A small drone is switched on, and stopped in an emergency, by a thumb on its top cover. This part carries the press down to a switch on the circuit board. Sizes are in mm from the middle of the top of the switch's plunger, z up, x toward the tail.
- Switch: 2 mm plunger, 0.25 travel, 1.6 N.
- Cover: hole of 6.3; its outer face is at z = 6.16 on the axis and falls 6.4° toward the tail.
- Under the cover, round the hole, is a flat seat 8 across at z = 4.5.
- A rib on the cover has its face at x = 3.45, from z = 4.5 down to 2.7.
- The part must not fall out, turn, or hold the switch down through any stack of tolerances.
- Same polished metallic blue as the cover round it.
- 200,000 a year.

To match the cover it is moulded in ABS and given the same metallic paint. The cap is 6 mm across at its foot and narrows upward for draft, which leaves 0.17 to 0.2 mm all round in the hole, and its top is sloped like the cover and stands 0.15 mm proud so that a thumb finds it.

Because the top slopes, the cap may sit only one way. A 7.6 mm flange, too big for the hole, keeps it in, and a flat on the flange at x = 3.3 runs 0.15 mm from the rib and stops it turning. The flange's upper face lies at z = 4.2, 0.3 mm under the seat, and that play keeps tolerances from pressing the switch.

A solid cap would sink and spoil the polish, so it is hollow with 0.9 mm walls. A 2 mm stem in the middle reaches down to the plunger and narrows slightly for draft.

A solid stem would be over twice as thick as the top it stands on, and would still leave a sink mark in the middle of the polished face. So a core hole runs from its tip up to z = 5.4, 1 mm across at the tip and with half a degree of draft. It leaves the stem a wall of 0.4 mm at the tip and 0.54 mm at the root, 60% of the top's, and keeps the top at 0.9 mm.

The part in CadQuery (millimetres):

```python
"""Button."""

from math import radians, tan
import cadquery as cq

DRAFT = 1
LEAD_IN = 0.3
ABS_WALL = 0.9
INSIDE_R = 0.4  # the mouldings' inside corners
CROWN_X, CROWN_Z, CROWN_ALONG, CROWN_ACROSS = 4, 29.8, 150, 88
BUTTON_X = 20.8
BUTTON_D = 6
BUTTON_PROUD = 0.15
BUTTON_SEAT_Z = 27.2
BUTTON_FLANGE_D = 7.6
BUTTON_FLAT = 3.3
STEM_D = 2
STEM_CORE_D, STEM_CORE_DRAFT = 1, 0.5  # the hole that keeps the stem's root from sinking the polished top
BUTTON_LIFT = 0.3  # free play under the seat, so that no stack of tolerances holds the switch down
SWITCH_H = 2.5
BOARD_Z = 19.4
BOARD_T = 0.8
BOARD_TOP_Z = BOARD_Z + BOARD_T


def lean(height, angle=DRAFT):
    """How far a drafted wall moves over a height."""
    return height * tan(radians(angle))


def peg(d, z0, z1, draft=DRAFT):
    """A round peg, d across at z0, that narrows toward z1."""
    height = abs(z1 - z0)
    cone = cq.Solid.makeCone(
        d / 2, d / 2 - lean(height, draft), height, cq.Vector(0, 0, z0), cq.Vector(0, 0, z1 - z0)
    )
    return cq.Workplane(obj=cone)


def beyond(plane, offset=0):
    """A block that covers everything on the normal's side of a plane."""
    return cq.Workplane(plane).workplane(offset=offset).rect(30, 30).extrude(10)


def crown_z(x, y):
    """Height of the canopy's top."""
    across = CROWN_ACROSS - (CROWN_ACROSS ** 2 - y ** 2) ** 0.5
    return CROWN_Z - CROWN_ALONG + ((CROWN_ALONG - across) ** 2 - (x - CROWN_X) ** 2) ** 0.5


BUTTON_Z = BOARD_TOP_Z + SWITCH_H
BUTTON_FLANGE_Z = BUTTON_SEAT_Z - BUTTON_LIFT - ABS_WALL - BUTTON_Z  # its underside, above the stem's tip
BUTTON_TOP = crown_z(BUTTON_X, 0) + BUTTON_PROUD - BUTTON_Z
BUTTON_FACE = cq.Plane(
    origin=(0, 0, BUTTON_TOP), xDir=(0, 1, 0), normal=(BUTTON_X - CROWN_X, 0, CROWN_ALONG)
)


def button_hollow():
    return (
        peg(BUTTON_D - 2 * ABS_WALL, BUTTON_FLANGE_Z, BUTTON_TOP)
        .cut(beyond(BUTTON_FACE, -ABS_WALL))
        .cut(peg(STEM_D, BUTTON_TOP - ABS_WALL / 2, 0))
        .faces(">Z").edges().fillet(INSIDE_R)
    )


def make_button():
    """A hollow cap that follows the canopy's slope, with a flange and a stem. The origin is the stem's tip."""
    return (
        peg(BUTTON_D, BUTTON_FLANGE_Z, BUTTON_TOP + 1)
        .cut(beyond(BUTTON_FACE))
        .faces(">Z").edges().fillet(LEAD_IN)
        .union(peg(BUTTON_FLANGE_D, BUTTON_FLANGE_Z, BUTTON_FLANGE_Z + ABS_WALL))
        .cut(beyond("YZ", BUTTON_FLAT))
        .union(peg(STEM_D, BUTTON_TOP - ABS_WALL / 2, 0))
        .cut(button_hollow())
        .cut(peg(STEM_CORE_D, 0, BUTTON_TOP - ABS_WALL, STEM_CORE_DRAFT))
    )


result = make_button()
```
